The iron base of a robot is open underneath, and a loop of its harness lies in there. The opening needs a cover that also carries the loop's plastic pan.

Datum: the axis of turning, seen from below, with x toward the connector box.

The base has a recess 5 mm deep: a 304 mm circle, plus a tab 174 mm wide that ends at x=176 with R11 corners. Four M4 threads lie in its floor on a 291 mm circle, at 45° to x. The floor plate touches the base's rim, so nothing may stand out of the recess.

The pan stands on the cover's inner side and is held by two M4 screws at (70, 70) and (70, 0), put in from below. Pan and loop weigh less than 3 kg.

Expect damp, coolant residue and swarf on the floor. Fitters take the cover off only with the arm lifted. 300 a year.

The recess gives the outline, and the floor plate gives the height. With 1.5 mm sheet and a button head of 2.2 mm, the stack is 3.7 mm, so 1.3 mm stays free above the floor.

The four outer screws hold the sheet up against the recess's floor, and at that thickness it bends only slightly under less than 3 kg. I keep it flat: a folded rim would need room that the recess doesn't have.

It is DC01, cut by laser in one piece with its tab. The outline is 0.5 mm smaller than the recess on every side, 303 mm across the disc, so it drops in without fitting. All six holes are 4.5 mm. The outer four leave 3.7 mm of metal to the edge.

Zinc plating protects it down there, and also covers the holes' edges. Paint would be scraped off when the cover is pushed into its recess.

The model, in FreeCAD:

```python
"""Bottom cover."""

import math
import FreeCAD as App
import Part
from FreeCAD import Vector

BOTTOM_D, BOTTOM_END, BOTTOM_W, BOTTOM_T = 304, 176, 174, 1.5  # recess for the bottom cover, and last the thickness of its sheet
PAN_SCREWS = [(70, -70), (70, 0)]  # seen from above; the cover is drawn as seen from below, so y changes its sign there


def polar(r, angle):
    return r * math.cos(math.radians(angle)), r * math.sin(math.radians(angle))


def ring(d, count):
    return [polar(d / 2, 180 / count + 360 * k / count) for k in range(count)]


BOTTOM_SCREWS = ring(BOTTOM_D - 13, 4)


def bottom_outline(play=0.5):
    """A disc with a tab under the connector box."""
    r, half = BOTTOM_D / 2 - play, BOTTOM_W / 2 - play
    end, corner = BOTTOM_END - play, 11
    start = math.degrees(math.asin(half / r))
    x, y = end - corner, half - corner  # centre of the upper corner's arc
    dx, dy = polar(corner, 45)

    upper, lower = Vector(*polar(r, start), 0), Vector(*polar(r, -start), 0)
    back = Vector(-r, 0, 0)
    edges = [
        Part.LineSegment(Vector(end, -y, 0), Vector(end, y, 0)),
        Part.Arc(Vector(end, y, 0), Vector(x + dx, y + dy, 0), Vector(x, half, 0)),
        Part.LineSegment(Vector(x, half, 0), upper),
        Part.Arc(upper, Vector(*polar(r, (start + 180) / 2), 0), back),
        Part.Arc(back, Vector(*polar(r, -(start + 180) / 2), 0), lower),
        Part.LineSegment(lower, Vector(x, -half, 0)),
        Part.Arc(Vector(x, -half, 0), Vector(x + dx, -y - dy, 0), Vector(end, -y, 0)),
    ]
    return Part.Wire([e.toShape() for e in edges])


cover = Part.Face(bottom_outline()).extrude(Vector(0, 0, BOTTOM_T))
holes = [
    Part.makeCylinder(4.5 / 2, BOTTOM_T + 2, Vector(x, y, -1))
    for x, y in BOTTOM_SCREWS + [(x, -y) for x, y in PAN_SCREWS]
]

result = cover.cut(holes)
Part.show(result)
```
